- Carries one rotor of a toy quadcopter and turns it from a gear below.
- Datum: the lower face of the lower bronze bush; heights run up the axis.
- Bushes: bore 1.5 mm, at 0 to 2.5 mm and 8.8 to 11.3 mm.
- Plastic gear below the bushes: hub 3.35 mm long, bore 1.48 mm. It goes on over the shaft's upper end. In flight its hub bears up against the lower bush.
- Plastic sleeve above: it rests on the upper bush at 11.3 mm, with a blind bore of 1.26 mm, 3.3 mm deep. It is pushed on until it bottoms on the shaft.
- The rotor needs 0.25 mm of end float, set without adjustment.
- The pod's floor is 4.6 mm below the datum.
- Up to 4.1 mN m at 8,500 rpm, 0.32 N of lift, and knocks from the side.
- Neither plastic part may slip.
- Quantity: 400,000 a year.

At 400,000 a year a headed pin beats a turned one, as it wastes hardly any steel. The head is 2.2 mm across and 0.5 mm thick. The gear sits on it, so lift passes from the head into the gear's hub and on to the bush, whatever the gear's press fit does. The sleeve's press fit has no such backing: it alone keeps the propeller on the shaft.

Three diameters let everything go on from the top. The journal is ground to 1.46 mm, which leaves 0.04 mm of play in the bushes and slips through the gear's bore. Below it is a 1.52 mm seat, 3 mm long, knurled to bite the gear. It ends short of the lower bush even when the rotor rises. The top is reduced to 1.3 mm and knurled for the sleeve.

The sleeve bottoms on the tip, so the length from head to tip, 18.2 mm, sets the float. That length is ground too. The steel is 420, hardened so that it wears little in the bronze and does not bend easily in a crash.

The model, in CadQuery:

```python
"""Rotor shaft. Hardened, with its journal ground. Its length from head to tip is ground too, and sets the end float.
The axis is z, upward, and z = 0 lies 1.6 mm above the lower face of the lower bush."""

import cadquery as cq

GEAR_HUB_Z = -5.2
SHAFT_D = 1.5
SHAFT_PLAY = 0.04
SHAFT_END_D, SHAFT_END_L, SHAFT_HEAD_D, SHAFT_HEAD_H = 1.3, 3.3, 2.2, 0.5
SHAFT_SEAT_D, SHAFT_SEAT_L = 1.52, 3  # under the gear
BUSH_FLANGE_T = 0.4
TUBE_TOP = 9.3
SLEEVE_Z = TUBE_TOP + BUSH_FLANGE_T

# The knurls under the gear and the sleeve are drawn plain, at the size that they are rolled from
r, seat, end, top = (SHAFT_D - SHAFT_PLAY) / 2, SHAFT_SEAT_D / 2, SHAFT_END_D / 2, SLEEVE_Z + SHAFT_END_L
result = (
    cq.Workplane("XZ")
    .moveTo(0, GEAR_HUB_Z - SHAFT_HEAD_H)
    .lineTo(SHAFT_HEAD_D / 2 - 0.2, GEAR_HUB_Z - SHAFT_HEAD_H)
    .tangentArcPoint((0.2, 0.2))
    .lineTo(SHAFT_HEAD_D / 2, GEAR_HUB_Z)
    .lineTo(seat, GEAR_HUB_Z)
    .lineTo(seat, GEAR_HUB_Z + SHAFT_SEAT_L - 0.1)
    .lineTo(r, GEAR_HUB_Z + SHAFT_SEAT_L)
    .lineTo(r, TUBE_TOP - 0.15)
    .lineTo(end, TUBE_TOP)
    .lineTo(end, top - 0.25)
    .lineTo(end - 0.1, top)
    .lineTo(0, top)
    .close()
    .revolve(360, (0, 0), (0, 1))
)
```
